- The push button of a cat toy, shaped as the nose of a mouse. A fingertip must find it; a cat will bite it.
- Datum: the housing's front end, y forward. The housing splits lengthwise, so the part is laid in sideways.
- Front bore: 7.3 mm, flaring to 8.8 mm over the last 0.8 mm.
- Behind the front wall is a free space from y -2.2 to -4.15, 8.9 mm across at its front. It ends at a wall 1.3 mm thick with a 6.1 mm hole.
- Second guide: 5.9 mm bore, y -14.5 to -13.5.
- A rubber disc, 5.6 mm across and 1.5 mm thick, is bonded to the part's rear end. It must just touch the switch at y -17.9. The switch needs 2.4 N over 0.25 mm.
- Stroke about 0.8 mm; the switch's spring returns it.
- Must hold against a 50 N pull and take head-on crashes without loading the switch further.
- 100,000 a year.

A pull of 50 N and a crash from the front both have to end in the housing, so one flange does both jobs. It is 8.6 mm across and 1 mm thick. In a pull it bears, inside its chamfer, on π/4 × (8.2² - 7.3²) = 11 mm², 4.6 MPa. Pushed in, it meets the wall after 0.85 mm, and the rubber takes what the switch does not need.

The 7 mm neck has 0.15 mm all round in the front bore. The 5.6 mm stem runs on through the second guide, and two guides 11 mm apart keep an off-centre push from jamming it. The 10 mm ball stands clear of the flared mouth even when pressed.

It is moulded in ABS, parted lengthwise. A slide from behind cores the stem and reaches past the ball's centre, which limits sink marks; the stem keeps a 0.9 mm wall. The mould line stands 0.05 mm proud.

The part in FreeCAD (millimetres):

```python
"""Nose. About the ball's centre, which lies 4 mm in front of the housing's front end; the places named _Y count from 33.5 mm behind that end. Its hollow stem runs back through a second guide to the switch."""

import math

import FreeCAD as App
import Part
from FreeCAD import Vector

FIT = 0.1  # what a moulded size may stray
PORT_Y = 14.3
ROOM_FRONT_Y = 31.3
USB_T = 2.45
BOARD_T = 1.0
BOARD_Y = PORT_Y - USB_T / 2 - BOARD_T
SWITCH_H = 1.8
PLUNGER_OUT = 0.7
NOSE_Y = 37.5
NOSE_D = 10
NECK_D = 7
STEM_D = 5.6
FLANGE_D = 8.6
FLANGE_T = 1
NOSE_CORE_D = 3.8
NOSE_CORE_Y = 40
FLANGE_Y = ROOM_FRONT_Y - FIT
BUFFER_T = 1.5
PLUNGER_Y = BOARD_Y + BOARD_T + SWITCH_H + PLUNGER_OUT
STEM_END_Y = PLUNGER_Y + BUFFER_T
MOULD_LINE_H, MOULD_LINE_W = 0.05, 0.2


def profile(points):
    """A closed outline through (radius, height) points, to be revolved."""
    corners = [Vector(x, y, 0) for x, y in points]
    return Part.Face(Part.makePolygon(corners + corners[:1]))


end, flange, r = STEM_END_Y - NOSE_Y, FLANGE_Y - NOSE_Y, FLANGE_D / 2
ball = Part.makeSphere(NOSE_D / 2).rotated(Vector(0, 0, 0), Vector(1, 0, 0), 90)
mould_line = Part.makeCylinder(NOSE_D / 2 + MOULD_LINE_H, MOULD_LINE_W, Vector(0, 0, -MOULD_LINE_W / 2))
stem = profile([(0, 0), (NECK_D / 2, 0), (NECK_D / 2, flange), (r - 0.2, flange - 0.02), (r, flange - 0.2), (r, flange - FLANGE_T + 0.03),
                (STEM_D / 2, flange - FLANGE_T), (STEM_D / 2, end), (0, end)]).revolve(Vector(0, 0, 0), Vector(0, 1, 0), 360)
nose = ball.fuse([mould_line, stem]).removeSplitter()

# cored against sink
core_top, core_r, round_r = NOSE_CORE_Y - NOSE_Y, NOSE_CORE_D / 2 - 0.22, 1.5
lean = math.atan2(0.22, core_top - end)  # the core's draft
centre = Vector(core_r - round_r * math.tan((math.pi / 2 - lean) / 2), core_top - round_r, 0)
wall_end, round_mid, top_end = [centre + Vector(round_r * math.cos(a), round_r * math.sin(a), 0)
                                for a in (lean, (lean + math.pi / 2) / 2, math.pi / 2)]
core = Part.Face(Part.Wire([
    Part.makeLine(Vector(0, end, 0), Vector(NOSE_CORE_D / 2, end, 0)),
    Part.makeLine(Vector(NOSE_CORE_D / 2, end, 0), wall_end),
    Part.Arc(wall_end, round_mid, top_end).toShape(),
    Part.makeLine(top_end, Vector(0, core_top, 0)),
    Part.makeLine(Vector(0, core_top, 0), Vector(0, end, 0)),
])).revolve(Vector(0, 0, 0), Vector(0, 1, 0), 360)

result = nose.cut(core)
Part.show(result)
```
